A robot's backup battery and its circuit board must come out of the base together, through an opening of 184 by 66 mm in a steel connector plate, and this part closes that opening and carries both. From the opening's centre, the plate has M4 threads at x = ±34 and ±100, y = ±41 mm, under a 2 mm rubber gasket squeezed to 1.6 mm. The 110 g battery has a strap with two M4 screw holes at x = -82 and -6, y = 0; the board stands on four spacers with M3 studs 4 mm long, at x = 13 and 83, y = ±25. Other fittings leave a field of 260 by 110 mm on the plate. Dust and oil mist must stay out. Yearly need: 400.

A flat plate does all of this. It is laser-cut from 4 mm S235 and painted, and its small threads are drilled and tapped in a jig.

At 216 by 98 mm it overlaps the opening by 16 mm on every side. The eight 4.5 mm screw holes then lie 8 mm from the opening and 8 mm from the outer edge, in the middle of the gasket's band. The screws stand at most 68 mm apart on the long sides and 82 mm on the short ones.

The thickness comes from the threads: 4 mm gives the M3 studs eight turns and the battery's M4 screws nearly six, so no nuts or welded studs are needed. These six threads go right through, and thread locker has to seal them. The corners are rounded to 6 mm.

The model, in build123d:

```python
"""Battery hatch."""

import math
from typing import NamedTuple
from build123d import *

PITCH = {3: 0.5, 4: 0.7, 5: 0.8, 6: 1, 8: 1.25, 10: 1.5, 12: 1.75, 16: 2, 20: 2.5, 24: 3}  # ISO 261, coarse
CLEAR = {3: 3.4, 4: 4.5, 5: 5.5, 6: 6.6, 8: 9, 10: 11, 12: 13.5, 16: 17.5}  # ISO 273, medium
SINK = {4: 8, 5: 10, 6: 11, 8: 15, 10: 18, 12: 20, 16: 26}  # counterbores
DRILL_POINT = 140
FLIP = Rot(180, 0, 0)


def spots(place, points):
    return [place * Pos(*point) for point in points]


def corners(width, height):
    return [(u * width / 2, v * height / 2) for u, v in ((1, 1), (-1, 1), (-1, -1), (1, -1))]


class Holes(NamedTuple):
    """Like holes, each from its place down. kind: drill, flat (a counterbore), ream or tap."""

    places: list
    d: float
    depth: float
    kind: str = "drill"
    pitch: float = 0
    beyond: float = 0  # a tapped hole's pilot runs on this far
    point: int = DRILL_POINT


def thread(places, size, depth, pitch=0, beyond=0):
    pitch = pitch or PITCH[size]
    return Holes(places, size, depth, "tap", pitch, beyond or 2 * pitch)


class Screws(NamedTuple):
    """A set of ISO 4762 screws. Each place lies under a head; grip is what they clamp."""

    places: list
    size: int
    length: int
    grip: float

    def moved(self, to):
        return self._replace(places=[to * place for place in self.places])

    def clear(self, above=0.0):
        return Holes([p * Pos(Z=above) for p in self.places], CLEAR[self.size], above + self.grip + 1)

    def sunk(self, depth):
        return Holes([p * Pos(Z=depth) for p in self.places], SINK[self.size], depth, "flat")

    def tapped(self):
        return thread([p * Pos(Z=-self.grip) for p in self.places], self.size, self.length - self.grip + 2 * PITCH[self.size])


PANEL_THICK = 4
GASKET_FITTED = 1.6
HATCH_SIZE = (216, 98)
HATCH_SCREWS = Screws(spots(Pos(Z=PANEL_THICK), [(x, y) for x in (-100, -34, 34, 100) for y in (-41, 41)]), 4, 10, PANEL_THICK + GASKET_FITTED)
BOARD_AT = (48, 0)
BOARD_HOLES = (70, 50)
BATTERY_PLACE = Pos(-44, 0) * Rot(Z=90) * FLIP
BATTERY_SCREWS = Screws(spots(BATTERY_PLACE * Pos(Z=4), [(0, 38), (0, -38)]), 4, 8, 4)


def sheet_taps(screws):
    return thread([p * Pos(Z=-screws.grip) for p in screws.places], screws.size, PANEL_THICK + 2)


HATCH_TAPS = [sheet_taps(BATTERY_SCREWS), thread(spots(Pos(*BOARD_AT, PANEL_THICK), corners(*BOARD_HOLES)), 3, PANEL_THICK + 2)]
CUT = Mode.SUBTRACT


def rounded(before, corner, after):
    """Start, middle and end of the arc that rounds a corner (u, v, radius)."""
    here = Vector(corner[:2])
    back, on = ((Vector(p[:2]) - here).normalized() for p in (before, after))
    half = math.radians(back.get_angle(on)) / 2
    leg = corner[2] / math.tan(half)
    return here + back * leg, here + (back + on).normalized() * (corner[2] / math.sin(half) - corner[2]), here + on * leg


def outline(points):
    """A flat face through (u, v) or (u, v, corner radius)."""
    turning = sum(a[0] * b[1] - a[1] * b[0] for a, b in zip(points, [*points[1:], points[0]]))
    points = points if turning > 0 else points[::-1]
    bends = [rounded(points[k - 1], p, points[(k + 1) % len(points)]) if len(p) > 2 else (Vector(p),) for k, p in enumerate(points)]
    rim = []
    for bend, following in zip(bends, [*bends[1:], bends[0]]):
        if len(bend) > 1:
            rim.append(Edge.make_three_point_arc(*bend))
        if (following[0] - bend[-1]).length > 1e-4:
            rim.append(Edge.make_line(bend[-1], following[0]))
    return Face(Wire(rim))


def slab(shape, place, high, mode=Mode.ADD, taper=0):
    """Extrudes a face, or an outline's points, from the place along its z."""
    face = outline(shape) if isinstance(shape, list) else shape
    extrude(place * face, high, Plane(place).z_dir, taper=taper, mode=mode)


def hole_profile(holes):
    """Half section of one hole; a thread is plain, at its major diameter."""
    r, cone = holes.d / 2, 1 / math.tan(math.radians(holes.point / 2))
    pilot, deep = {"tap": (tap_drill(holes) / 2, holes.depth + holes.beyond), "ream": (r - 0.1, holes.depth + 1)}.get(holes.kind, (r, holes.depth))
    steps = [(r, -holes.depth)] + ([(pilot, -holes.depth), (pilot, -deep)] if pilot < r else [])
    return [(0, 0), (r, 0), *steps, (0, -deep - (0 if holes.kind == "flat" else pilot * cone))]


def tap_drill(holes):
    return math.floor((holes.d - holes.pitch) * 10 + 0.5) / 10


def cutter(profile):
    return Solid.revolve(Plane.XZ * outline(profile), 360, Axis.Z)


def drill(*sets):
    tools = [cutter(hole_profile(holes)) for holes in sets]
    add([place * tool for tool, holes in zip(tools, sets) for place in holes.places], mode=CUT)


with BuildPart() as hatch:
    slab([(*c, 6) for c in corners(*HATCH_SIZE)], Location(), PANEL_THICK)
    drill(HATCH_SCREWS.clear(), *HATCH_TAPS)

result = hatch.part
```
